The underside of an earthed indoor surge protector needs a closing plate, 20,000 a year; the top takes the same form without the floor's openings. It fits over a steel box 175 mm wide and 82.5 mm deep, with 1.21 mm walls whose lower edges stand 2.4 mm above the finished underside. With x from the middle and y back from the front, it earths two trade size 1/2 conduits at (±46.5, 50), carries an M6 post at (0, 30) and receives two panel tabs, 25.4 × 1.21 mm, at (±47.5, 18.6), which are tilted in and of which one may pull forward with 63 N; M4 screws of a trim frame enter from the front at x ±78, 9.5 mm above the underside.

The plate has to close the box, hold conduit and pass earth between them. I stamp it from 1.21 mm steel, which welds to the box. The conduit, post and slot punches can be taken out of the die, so the same tool also makes the top.

Flanges on both sides and at the back rise 16 mm outside the box. Its edge starts at 2.4 mm, which leaves 13.6 mm of lap for spot welds. The front strip is 168.4 mm wide and passes between the box's side walls.

A 1.21 mm sheet would give an M4 trim screw only 1.21/0.7 = 1.7 turns of thread. Drawn collars make that 2.51/0.7 = 3.6 turns.

The conduit holes are 22.2 mm and the post's is 6.6 mm. The tab slots measure 26.4 × 2 mm, enough to tilt the panel in. Their edges see only 63/(25.4 × 1.21) = 2 MPa. The part is powder coated, so the conduit fittings must bite through to bare steel, which needs a test.

The model, in OpenSCAD:

```openscad
// Bottom end.

$fn = 96;
eps = 0.01;

T = 1.21;  // 18 gauge steel
R = 1.2;   // inner bend radius
BEND = T + R;
W = 175;
DEPTH = 82.5;
LAP = 16;
STRIP_W = 168.4;
STRIP_H = 23.5;
TRIM_X = 78;  // tapped holes for a flush trim
TRIM_Z = 9.5;
M4 = 4;
COLLAR_H = 1.3;
HALF_IN = 22.2;
CONDUIT_X = 46.5;
CONDUIT_Y = 50;
POST_Y = 30;
POST_HOLE = 6.6;
PANEL_Y = 18;
TAB_X = 47.5;
TAB_W = 25.4;
TAB_SLOT = [TAB_W + 1, 2];
SIDES = [-1, 1];

// Section of a strip that is bent up at both ends, by its outer sizes.
module bent(width, left_h, right_h) {
    module core()
        translate([BEND, BEND])
            square([width - 2 * BEND, max(left_h, right_h)]);

    intersection() {
        difference() {
            offset(r = BEND) core();
            offset(r = R) core();
        }
        union() {
            square([width / 2, left_h]);
            translate([width / 2 - eps, 0])
                square([width / 2 + eps, right_h]);
        }
    }
}

module trim_places()
    for (s = SIDES)
        translate([s * TRIM_X, 0, TRIM_Z])
            rotate([-90, 0, 0])
                children();

module make_top_end() {
    difference() {
        union() {
            translate([-W / 2 - T, DEPTH - R, 0])
                rotate([90, 0, 0])
                    linear_extrude(DEPTH - R - BEND)
                        bent(W + 2 * T, LAP, LAP);
            translate([-STRIP_W / 2, 0, 0])
                rotate([90, 0, 90])
                    linear_extrude(STRIP_W)
                        bent(DEPTH + T, STRIP_H, LAP);
            // tapped collars
            trim_places()
                cylinder(d = M4 + T, h = T + COLLAR_H);
        }
        trim_places()
            translate([0, 0, -eps])
                cylinder(d = M4, h = T + COLLAR_H + 2 * eps);
    }
}

difference() {
    make_top_end();
    translate([0, 0, -eps])
        linear_extrude(T + 2 * eps) {
            for (s = SIDES)
                translate([s * CONDUIT_X, CONDUIT_Y])
                    circle(d = HALF_IN);
            translate([0, POST_Y])
                circle(d = POST_HOLE);
            for (s = SIDES)
                translate([s * TAB_X, PANEL_Y + T / 2])
                    offset(r = T / 2)
                        square([TAB_SLOT[0] - T, TAB_SLOT[1] - T], center = true);
        }
}
```
